The front wall closes a drone's battery bay. Take the middle of its outer face, level with the floor's top, as datum. The side walls' inner faces stand 113.5 mm to either side, rise upright for 110 mm, then lean in to about 72 mm at a height of 230, under the deck. They have 4.5 mm holes 12 mm behind the datum, at heights of 24 and 68. The 2 mm floor has two such holes, 12 mm back and 20 to either side; a lance mounted just behind them pulls the floor's edge down with up to 150 N. In a hard stop, at 2 g, the 9.5 kg battery presses forward with 190 N. The wall also carries a connector for a 10 mm hole, 88 mm to the left as one faces forward and 80 mm up, and an M3-screwed stop post in the middle at 159. Spray reaches it; 200 a year.

Three edges must be tied to their neighbours, which suits one folded sheet: 5052-H32, 1.5 mm thick, since it bends without cracking at a 1.5 mm inside radius. It is laser-cut, bent and anodised.

Two side flanges, 20 mm deep, run from 10 to 80 mm above the floor and lie against the upright part of the walls. Each has two 5.4 mm holes for M4 clinch nuts, so the screws go in from outside and no spanner is needed within. The four screws share the battery's push, about 48 N each.

A foot bends inward along the floor, also 20 mm deep, and two M4 screws through it hold up the floor's edge against the lance.

Above the flanges the panel follows the leaning walls with play at each side, and it stops 5 mm under the deck. Holes of 10 and 3.4 mm take the connector and the stop post.

The part in FreeCAD (millimetres):

```python
"""Bay front. x runs back from the outer face, y to the right as one faces forward, and z up from the ground: the floor's top is at z = 358."""

import math

import FreeCAD as App
import Part
from FreeCAD import Vector

ARM_Z = 616
CLEAR = {3: 3.4, 4: 4.5, 6: 6.6}
PLATE_T, DECK_H = 2, 52
DECK_LOW = ARM_Z - DECK_H / 2
UNDER_DECK = DECK_LOW - PLATE_T
BAY_HALF = 115
BAY_KNEE_Z = 468
BAY_TOP_HALF = 74
BAY_T = 1.5
BAY_BEND = 1.5
FLOOR_Z = 358
FRONT_SCREWS_Z = (382, 426)
FRONT_FLANGE = 20
BATTERY_STOP_Z = 517  # a post on the bay's front meets the handle of a pack that is put in the wrong way round
CHEEK_SCREW_Y = 20


def drilled(at, along, d, depth):
    """What a drill takes away from a point on a face."""
    return Part.makeCylinder(d / 2, depth + 0.01, Vector(*at) - Vector(*along) * 0.01, Vector(*along))


def rounded(corners):
    """A face through the corners (x, y) or (x, y, radius)."""
    points = [Vector(c[0], c[1], 0) for c in corners]
    bends = []
    for k, corner in enumerate(corners):
        p = points[k]
        if len(corner) == 2:
            bends.append((p,))
            continue
        radius = corner[2]
        a = (points[k - 1] - p).normalize()
        b = (points[(k + 1) % len(points)] - p).normalize()
        half_angle = a.getAngle(b) / 2
        reach = radius / math.tan(half_angle)
        middle = p + (a + b).normalize() * (radius / math.sin(half_angle) - radius)
        bends.append((p + a * reach, middle, p + b * reach))
    edges = []
    for k, bend in enumerate(bends):
        edges.append(Part.makeLine(bends[k - 1][-1], bend[0]))
        if len(bend) == 3:
            edges.append(Part.Arc(*bend).toShape())
    return Part.Face(Part.Wire(edges))


def mirrored(corners):
    """The corners on one side of the y axis, followed by their images."""
    return [*corners, *[(-c[0], *c[1:]) for c in reversed(corners)]]


def bent(line, t, radius):
    """The section of a bent sheet: one face follows the line, and the metal lies to its left."""
    ways = [(Vector(*b) - Vector(*a)).normalize() for a, b in zip(line, line[1:])]
    near, far = [], []
    for k, point in enumerate(line):
        a, b = ways[max(k - 1, 0)], ways[min(k, len(ways) - 1)]
        shift = Vector(-a.y - b.y, a.x + b.x, 0) * (t / (1 + a.dot(b)))
        radii = () if k in (0, len(line) - 1) else (radius + t, radius) if a.cross(b).z > 0 else (radius, radius + t)
        near.append((*point, *radii[:1]))
        far.append((point[0] + shift.x, point[1] + shift.y, *radii[1:]))
    return rounded(near + far[::-1])


CLINCH_HOLE, FRONT_SCREW_IN = 5.4, 12


def bay_section(bottom, top, play):
    """The room between the bay's walls, less play."""
    half, lean = BAY_HALF - BAY_T - play, (BAY_HALF - BAY_TOP_HALF) / (UNDER_DECK - BAY_KNEE_Z)
    return [(half, bottom), (half, BAY_KNEE_Z - 2), (half - (top - BAY_KNEE_Z + 2) * lean, top)]


FRONT_HALF = BAY_HALF - BAY_T
FRONT_LINE = [(FRONT_FLANGE, FRONT_HALF), (0, FRONT_HALF), (0, -FRONT_HALF), (FRONT_FLANGE, -FRONT_HALF)]
FRONT_FLANGE_Z = (FLOOR_Z + 10, FRONT_SCREWS_Z[1] + 12)
FRONT_FOOT_LINE = [(0, FRONT_FLANGE_Z[0]), (0, FLOOR_Z), (FRONT_FLANGE, FLOOR_Z)]  # the foot holds the floor's front edge against the lance's weight
FRONT_FOOT_Y = (-CHEEK_SCREW_Y, CHEEK_SCREW_Y)  # its screws stand in line with those of the lance's mount
DATA_HOLE_AT, DATA_HOLE = (-88, 438), 10

low, high = FRONT_FLANGE_Z
play = BAY_T + BAY_BEND + 0.5

section = [Vector(0, y, z) for y, z in mirrored(bay_section(low, UNDER_DECK - 5, play))]
plate = Part.Face(Part.makePolygon(section + section[:1])).extrude(Vector(BAY_T, 0, 0))

flanges = bent(FRONT_LINE, BAY_T, BAY_BEND).translated(Vector(0, 0, low)).extrude(Vector(0, 0, high - low))

foot_half = FRONT_HALF - play
foot = bent(FRONT_FOOT_LINE, BAY_T, BAY_BEND).rotated(Vector(0, 0, 0), Vector(1, 0, 0), 90)
foot = foot.translated(Vector(0, -foot_half, 0)).extrude(Vector(0, 2 * foot_half, 0))

front = plate.multiFuse([flanges, foot]).removeSplitter()

holes = [drilled((FRONT_SCREW_IN, y, FLOOR_Z), (0, 0, 1), CLEAR[4], 2 * BAY_T) for y in FRONT_FOOT_Y]
holes.append(drilled((0, *DATA_HOLE_AT), (1, 0, 0), DATA_HOLE, 2 * BAY_T))
holes.append(drilled((0, 0, BATTERY_STOP_Z), (1, 0, 0), CLEAR[3], 2 * BAY_T))
for z in FRONT_SCREWS_Z:
    holes.append(Part.makeCylinder(CLINCH_HOLE / 2, 2 * BAY_HALF, Vector(FRONT_SCREW_IN, -BAY_HALF, z), Vector(0, 1, 0)))
for hole in holes:
    front = front.cut(hole)

result = front
Part.show(result)
```
